This bobbin carries the winding of a small current transformer that powers a breaker's trip unit. Datum: middle of the iron leg it sits on; X along the leg, Y toward the main conductor, Z along that conductor.
- Iron leg: 4 mm (Y) by 12 mm (Z), with sharp stamped edges. It is pushed in from one end after winding, and the core leaves 28.4 mm along X.
- Winding: 2,500 turns of 0.3 mm enamelled wire at 0.25 A, insulated from the iron.
- The sleeve round the 630 A conductor begins at Y 13.93.
- On the leg's other side, a plastic duct for the arc's gas begins at Y −13.79.
- Neighbours along the conductor stand at Z −21.5 and 22.5.
- The conductor beside it runs hot, and the material must not feed a fire.
- Yearly need: 40,000.

Fitting 2,500 turns between an iron leg and a hot conductor leaves little room, so the bobbin's walls are thin. It is injection moulded in glass-filled PBT, a flame-retardant grade that insulates and stays stiff in the heat.

The bobbin is 28.2 mm long and so fills the core's 28.4 mm window. Its flanges are about 1 mm thick and leave 25.8 mm for the wire. With a winding depth of 10.2 mm that gives 263 mm². With its enamel the wire is 0.33 mm thick. Even with each layer nested in the last it needs 0.87 × 2,500 × 0.33² = 237 mm², so it has to be laid in tidy layers.

The flanges measure 27.2 x 35.8 mm and stand proud of the winding, which protects the outer turns. Their corners are rounded to 8 mm. Along Z they stand 0.4 mm proud. The same along Y would make them 27.8 mm wide and take them to Y −13.9, about 0.1 mm into the gas duct. So they stand only 0.1 mm proud of the winding there, which clears the duct by 0.19 mm.

The bore is 4.4 x 12.4 mm at both ends and narrows to 4.1 x 12.1 mm in the middle. The draft thus serves as a lead-in for the stamped leg. At least 1 mm of plastic keeps its edges from the wire.

CAD program (CadQuery, mm):

```python
"""Transformer bobbin. Z runs along the leg (the brief's X), X toward the main conductor (its Y) and Y along that conductor (its Z)."""

import cadquery as cq

DRAFT = 0.6
CT_STACK = 12
CT_LEG = 4
CT_WINDOW = 14.2
COIL = 10.2
BOBBIN_RIM = 1.15
RIM_TRIM = 0.3  # off the flanges at either end of X, to clear the gas duct


def leg_section(grow, radius=0, trim=0):
    """The outline round the transformer's wound leg, trimmed at either end of X."""
    sketch = cq.Sketch().rect(CT_LEG + 2 * (grow - trim), CT_STACK + 2 * grow)
    if radius:
        sketch = sketch.vertices().fillet(radius).reset()
    return sketch


former, rim = leg_section(1.3, 1.2), leg_section(COIL + 1.7, 8, RIM_TRIM)

flare = (
    cq.Workplane("XY")
    .placeSketch(
        former.moved(cq.Location((0, 0, CT_WINDOW - 1.3))),
        rim.moved(cq.Location((0, 0, CT_WINDOW - BOBBIN_RIM))),
    )
    .loft()
)
flange = (
    cq.Workplane("XY", origin=(0, 0, CT_WINDOW - BOBBIN_RIM))
    .placeSketch(rim)
    .extrude(BOBBIN_RIM - 0.1)
)
# The bore narrows from the rim to the middle.
bore = (
    cq.Workplane("XY")
    .placeSketch(leg_section(0.2))
    .extrude(CT_WINDOW, taper=DRAFT)
    .mirror("XY")
    .translate((0, 0, CT_WINDOW))
)

bobbin = (
    cq.Workplane("XY")
    .placeSketch(former)
    .extrude(CT_WINDOW - 1.3)
    .union(flare)
    .union(flange)
    .cut(bore)
    .mirror("XY", union=True)
)

result = bobbin
```
